A level 6 mm shaft runs between two upright plates in a robot's neck. Each of its ends needs a bearing support. Datum: the shaft's axis.

1. The plates' inner faces are 42 mm apart. Each has M3 clearance holes 10.5 mm above and below the axis, and a 3 mm dowel level with it that stands 5 mm proud inwards.
2. The bearing is 6 x 15 x 5 mm and goes in from the outer side. Retaining compound of medium strength holds its inner ring on the shaft.
3. Belts load it with up to 100 N across the shaft.
4. Along the shaft there is 7.7 mm between a turning pulley and the plates' edge. The holes and dowels lie 3.5 mm in from that edge.
5. For a new belt, the support must slide off along the shaft while both plates and their dowels stay in place.
6. It is used indoors. Ten are needed a year.

Sliding off past fixed dowels is the unusual demand. Closed dowel holes would lock the block in, so each end has an open slot instead, 3.04 mm wide and cut right through the thickness. The dowels still set the height of the shaft, and the block can leave along it. Its shoulder takes the bearing along, which breaks the compound on the shaft. That pull goes through the balls and can dent their tracks, so a new bearing goes in with the new belt. The block is drawn off with a puller that presses on the shaft's end; otherwise the shaft would pull on the bearing at its other end and could dent that too.

The block is milled from aluminium 6061, 42 mm long to fill the gap between the plates, 30 mm high and 7 mm thick. That thickness leaves 0.7 mm to the pulley. The bearing's seat is 5 mm deep, and the 2 mm behind it forms a shoulder with a 12.5 mm hole, which touches only the outer ring.

Two M3 threads in each end, 6.5 mm deep, take the screws through the plates. They lie 10.5 mm either side of the slot, so they clamp the block evenly on both sides of the dowel. Above and below the bearing 7.5 mm of metal remains, ample for 100 N.

The part in CadQuery (millimetres):

```python
"""Counter block."""

import cadquery as cq

M3 = 3
M3_CORE = 2.5
SHORT_TAP = (6.5, 7.5)
DOWEL_D = 3
LEAD_IN = 0.4
SLIP = 0.02
DOWEL_SLOT = DOWEL_D + 2 * SLIP
SMALL_BEARING = (6, 15, 5, 8.9)  # ISO 15 size 696
SHOULDER = 1.25  # behind an outer ring
NECK_W = 42
BLOCK_T = 7
COUNTER_BLOCK_SCREWS = (-10.5, 10.5)
COUNTER_BLOCK_H = 30
FORK_DEPTH = 5  # from the block's end to the centre of the slot's round end; the open slots let the block slide off its dowels for a new belt


def tapped_m3(y, depths=SHORT_TAP):
    """A tapped hole into the block's +x end, with the rest of its drilled hole and the drill's point."""
    full, deep = depths
    return (
        cq.Workplane("XY", origin=(NECK_W / 2, y, BLOCK_T / 2))
        .polyline([
            (0, 0),
            (0, M3 / 2),
            (-full, M3 / 2),
            (-full, M3_CORE / 2),
            (-deep, M3_CORE / 2),
            (-deep - 0.3 * M3_CORE, 0),
        ])
        .close()
        .revolve(360, (0, 0), (1, 0))
    )


bearing = SMALL_BEARING

# block with the bearing seat, its lead-in and the hole through its shoulder
block = (
    cq.Workplane("XY")
    .box(NECK_W, COUNTER_BLOCK_H, BLOCK_T, centered=(True, True, False))
    .faces(">Z")
    .workplane()
    .cboreHole(bearing[1] - 2 * SHOULDER, bearing[1], bearing[2])
    .faces(">Z")
    .edges("%CIRCLE")
    .chamfer(LEAD_IN)
)

# an open slot in each end, right through the thickness
slot_x = NECK_W / 2 + (DOWEL_D - FORK_DEPTH) / 2
slots = (
    cq.Workplane("XY")
    .pushPoints([(-slot_x, 0), (slot_x, 0)])
    .slot2D(FORK_DEPTH + DOWEL_D + DOWEL_SLOT, DOWEL_SLOT)
    .extrude(BLOCK_T)
)
block = block.cut(slots)

# tapped holes in both ends
for y in COUNTER_BLOCK_SCREWS:
    hole = tapped_m3(y)
    block = block.cut(hole).cut(hole.mirror("YZ"))

result = block
```
